The head of a guide robot nods on this shaft. The shaft stays with the neck; the head turns round it.

Positions along the axis, from the middle:
- A yoke on the neck has 10 mm bores in two legs, from 24 to 34 mm each side. A 4 mm spring pin crosses one leg at +29.
- Ball bearings, 8 × 16 × 5 mm, have inner rings from 49.9 to 54.9 each side.
- A gear sector, 8 mm wide with a 6 mm square bore, sits from 60.6 to 68.6 on the pin's side. Its square is turned 16° from the pin's direction, anticlockwise seen from the sector's end. An M3 screw and washer hold it endwise.

Loads: 7.1 N m from the sector at stall, and 335 N at each bearing when a visitor leans on the head. The yoke goes on first, then bearings and sector from the ends. 1,200 a year.

Two diameters do the work: 10 mm through the yoke, and 8 mm journals beyond for bearings and sector. I start from tempered 42CrMo4 bright bar, so the middle needs no turning. Only the ends are turned, then the square is milled and the pin hole drilled.

At the yoke's face the bending moment is 335 × 18.4 = 6.2 N m, or 63 MPa in 10 mm. The pin hole, 5 mm further in, leaves a section modulus of only about 98 − 67 = 31 mm³, so the same moment gives about 200 MPa there. Stall torque gives about 165 MPa of shear in the square, the weakest section: it counts like 285 MPa of tension. All are well within this steel's strength.

The shoulders stand at ±49.8 mm, 0.1 mm short of the inner rings, so the shaft has a little end play and does not squeeze the bearings. Journals are 7.98 mm, to slide in. The square is 5.94 mm across and turned 16° from the pin hole. The shaft ends 0.3 mm inside the sector's face, so that the washer clamps the sector.

CAD program (FreeCAD, mm):

```python
"""Pitch shaft. Along Z, with a hole for the yoke's cross pin and a square for the sector."""

import FreeCAD as App
import Part
from FreeCAD import Vector

Y = Vector(0, 1, 0)
Z = Vector(0, 0, 1)
PITCH = {3: 0.5, 4: 0.7, 5: 0.8, 6: 1.0}
YOKE_W = 68
YOKE_CHEEK = 10
SHAFT_D = 10
JOURNAL_D = 8
SHAFT_SQUARE = 6
SQUARE_PLAY = 0.06
CROSS_PIN = (4, 30)
CHEEK_X = 51
GEAR_W = 8
GEAR_GAP = 9.6
SECTOR_MESH = 16
PITCH_BEARING = (8, 16, 5)
BEARING_FIT = 0.02


def lathed(outline):
    points = [Vector(x, 0, z) for x, z in outline]
    face = Part.Face(Part.makePolygon(points + points[:1]))
    return face.revolve(Vector(0, 0, 0), Z, 360)


def rod(outline):
    """A turned piece from (diameter, z) pairs, closed on its axis."""
    return lathed([(0, outline[0][1]), *((d / 2, z) for d, z in outline), (0, outline[-1][1])])


def blind(at, way, diameter, depth):
    """A tapped hole at its major diameter, and the tap drill's hole below it."""
    core, drilled = diameter - PITCH[diameter], depth + 3 * PITCH[diameter]
    hole = lathed([(0, 0), (diameter / 2, 0), (diameter / 2, depth), (core / 2, depth), (core / 2, drilled), (0, drilled + 0.3 * core)])
    hole.Placement = App.Placement(at, App.Rotation(Z, way))
    return hole


CROSS_PIN_X = (YOKE_W - YOKE_CHEEK) / 2
BEARING_FLANGE = (18, 1.1)
BEARING_X, SECTOR_X = CHEEK_X - BEARING_FLANGE[1], CHEEK_X + GEAR_GAP
SHAFT_SHOULDER = BEARING_X - 0.1
SHAFT_ENDS = (-BEARING_X - PITCH_BEARING[2] - 1, SECTOR_X + GEAR_W - 0.3)
JOURNAL, SHANK, M3_THREAD = JOURNAL_D - BEARING_FIT, SHAFT_D - BEARING_FIT, 7
SHAFT_OUTLINE = [(JOURNAL - 1, SHAFT_ENDS[0]), (JOURNAL, SHAFT_ENDS[0] + 0.5), (JOURNAL, -SHAFT_SHOULDER), (SHANK - 0.6, -SHAFT_SHOULDER), (SHANK, 0.3 - SHAFT_SHOULDER),
                 (SHANK, SHAFT_SHOULDER - 0.3), (SHANK - 0.6, SHAFT_SHOULDER), (JOURNAL, SHAFT_SHOULDER), (JOURNAL, SHAFT_ENDS[1] - 0.5), (JOURNAL - 1, SHAFT_ENDS[1])]

side = SHAFT_SQUARE - SQUARE_PLAY
square = Part.makeBox(side, side, GEAR_W, Vector(-side / 2, -side / 2, SECTOR_X))
square.rotate(Vector(0, 0, 0), Z, SECTOR_MESH)
around_square = Part.makeCylinder(SHAFT_D, GEAR_W, Vector(0, 0, SECTOR_X)).cut(square)

shaft = rod(SHAFT_OUTLINE).cut(around_square)
shaft = shaft.cut(Part.makeCylinder(CROSS_PIN[0] / 2, 2 * SHAFT_D, Vector(0, -SHAFT_D, CROSS_PIN_X), Y))
shaft = shaft.cut(blind(Vector(0, 0, SHAFT_ENDS[1]), -Z, 3, M3_THREAD))

result = shaft.removeSplitter()
Part.show(result)
```
